A robot's rear casters are taller than the room under its chassis plate, so each must hang from something standing above that plate. Datum: the caster's swivel axis, at the top of its mounting plate. That plate is 56 square, its sides parallel to the robot's, with four clearance holes for M5 on a 42 square.

The chassis plate's top lies 35 lower. It has a well of 48 radius round the axis, open to the outside in a direction 22.5 degrees outward from straight back. M6 threads wait at a 58 radius, at 90, 180 and 270 degrees from that direction, each under a 12 diameter spacer 35 high. Left and right wells are mirror images. If the robot is tipped back, each caster takes 300 N, 18 off its axis. Two per robot, 300 a year.

There is no plate to stand on at the well's open side, so the carrier has three legs, not four. Each is 22 mm wide and runs out to a 6.6 hole over its spacer. The middle is a 60 mm square that covers the caster's plate, with four M5 threads straight into the metal.

I cut it from 8 mm aluminium. If one leg had to take the whole 300 N over 28 mm, it would see 8.4 N m on a 22 x 8 section, 36 MPa, so the swivel's offset is no worry. The thickness also gives the M5 screws nine turns of thread.

The part is flat and its holes go right through. Turned over, it fits the mirrored well on the other side, and one laser program covers all 300. Bolt holes are drilled and caster holes tapped after cutting.

CAD program (CadQuery, mm):

```python
"""Caster carrier. Three legs that stand on spacers; a rear caster hangs under their middle."""

import math
import cadquery as cq

CLEAR = {3: 3.4, 4: 4.5, 5: 5.5, 6: 6.6, 8: 9}  # clearance holes
CASTER_PLATE = 56
CASTER_HOLES = 42
CARRIER_T, CARRIER_REACH, CARRIER_LEG, CARRIER_TURN = 8, 58, 22, 22.5
CORNERS = [(x, y) for x in (1, -1) for y in (1, -1)]


def square(pitch, other=None):
    return [(x * pitch / 2, y * (other or pitch) / 2) for x, y in CORNERS]


def circle(diameter, count, start=0):
    return [(diameter / 2 * math.cos(math.radians(start + 360 * k / count)), diameter / 2 * math.sin(math.radians(start + 360 * k / count))) for k in range(count)]


CARRIER_BOLTS = circle(2 * CARRIER_REACH, 4, 180 - CARRIER_TURN)[:3]

carrier = (
    cq.Workplane("XY")
    .rect(CASTER_PLATE + 4, CASTER_PLATE + 4)
    .extrude(CARRIER_T)
    .edges("|Z")
    .fillet(8)
)
for x, y in CARRIER_BOLTS:
    leg = (
        cq.Workplane("XY")
        .center(x / 2, y / 2)
        .slot2D(CARRIER_REACH + CARRIER_LEG, CARRIER_LEG, math.degrees(math.atan2(y, x)))
        .extrude(CARRIER_T)
    )
    carrier = carrier.union(leg)

carrier = (
    carrier.faces(">Z")
    .workplane(origin=(0, 0, CARRIER_T))
    .pushPoints(CARRIER_BOLTS)
    .hole(CLEAR[6])
    .faces(">Z")
    .workplane(origin=(0, 0, CARRIER_T))
    .pushPoints(square(CASTER_HOLES))
    .hole(5)
)

result = carrier
```
